- Hangs under a robot's chassis and carries the hinge of a sprung wheel arm.
- Datum: middle of the chassis face, z up; the hinge runs along x.
- Chassis: M6 threads at (±10,±19.5), a Ø5 hole at (0,19.5), and a slot 5 wide and 6 long, along y, at (0,−19.5). They take two Ø5 dowels, pressed into the block, that set the wheel's direction.
- Hinge axis at z −38. Two flanged bushes, Ø14 outside and 11 deep, are pressed in from the ends for a Ø12 pin. Bush flange to bush flange must measure 36.
- The arm runs from the hinge toward +y, the robot's rear. It swings 6° up and 8° down. A Ø8 pin on it, 24 above the hinge, must be stopped at 8° down and stay free otherwise.
- Loads: 24 N m tilting the hinge about y, 200 N upward, 310 N on the stop.
- Floor splash. 600 a year.

A flange above and a web below make a tee, so I saw the block from a 6061 tee extrusion and spend machining only where it counts. The ends are faced to 34 mm; with two 1 mm bush flanges that gives the 36 mm asked for.

The bushes' middles lie 23 mm apart, so 24 N m puts 1.04 kN on each. Over 12 × 11 mm that is 8 MPa, easy for lined bronze. The web is 26 mm wide, which leaves 6 mm round the bush seat.

The flange is 52 × 10 mm, and M6 heads clear the radius at the web's root by 0.5 mm. A 14.5 mm hole above the hinge takes the arm's pin: the pin meets its rear side at 8° down and still has about 0.6 mm at 6° up. It costs one drilled hole and no separate stop.

Bush seats and dowel holes are reamed in one jig, so that the hinge lies square to the dowels.

The part in OpenSCAD (millimetres):

```openscad
// Pivot block. It hangs under the chassis, where two dowels set the wheel's direction.
// The arm's droop pin meets the back of its upper hole.

$fn = 96;
eps = 0.01;

SIDES = [1, -1];
CHASSIS_Z = 70;
PIVOT_Z = 32;
PIVOT_SEAT_D = 14;
PIVOT_BLOCK = [34, 26];
PIVOT_FLANGE = [52, 10];
PIVOT_SCREW = [10, 19.5];
// ISO 2338
DOWEL = [5, 16];
DROOP_PIN = [8, 24];
DROOP_REACH = 24;
DROOP_HOLE = 14.5;
ARM_DROOP = 8;
CLEAR_M6 = 6.6;
PRESS = 0.02;

z = PIVOT_Z - CHASSIS_Z;

// A hole down from the chassis face.
module drill(x, y, d, depth) {
    translate([x, y, -depth - eps])
        cylinder(d = d, h = depth + 2 * eps);
}

// A hole right through the block, reach deep to either side.
module pierce(y, z, d, reach) {
    translate([0, y, z])
        rotate([0, 90, 0])
            cylinder(d = d, h = 2 * reach, center = true);
}

// A tee, with the chassis at zero.
module pivot_block_section() {
    flange = PIVOT_FLANGE[0];
    t = PIVOT_FLANGE[1];
    web = PIVOT_BLOCK[1] / 2;
    inner_r = 1;
    outer_r = 6;

    offset(r = -inner_r) offset(delta = inner_r) union() {
        translate([-flange / 2, -t])
            square([flange, t]);
        hull() {
            translate([-web, -t])
                square([2 * web, t]);
            for (k = SIDES)
                translate([k * (web - outer_r), z - web + outer_r])
                    circle(r = outer_r);
        }
    }
}

difference() {
    rotate([90, 0, 90])
        linear_extrude(height = PIVOT_BLOCK[0], center = true)
            pivot_block_section();

    pierce(0, z, PIVOT_SEAT_D, PIVOT_BLOCK[0]);
    pierce(DROOP_REACH * sin(ARM_DROOP) - (DROOP_HOLE - DROOP_PIN[0]) / 2,
           z + DROOP_REACH * cos(ARM_DROOP), DROOP_HOLE, PIVOT_BLOCK[0]);

    for (a = SIDES, b = SIDES)
        drill(a * PIVOT_SCREW[0], b * PIVOT_SCREW[1], CLEAR_M6, PIVOT_FLANGE[1]);
    for (k = SIDES)
        drill(0, k * PIVOT_SCREW[1], DOWEL[0] - PRESS, PIVOT_FLANGE[1]);
}
```
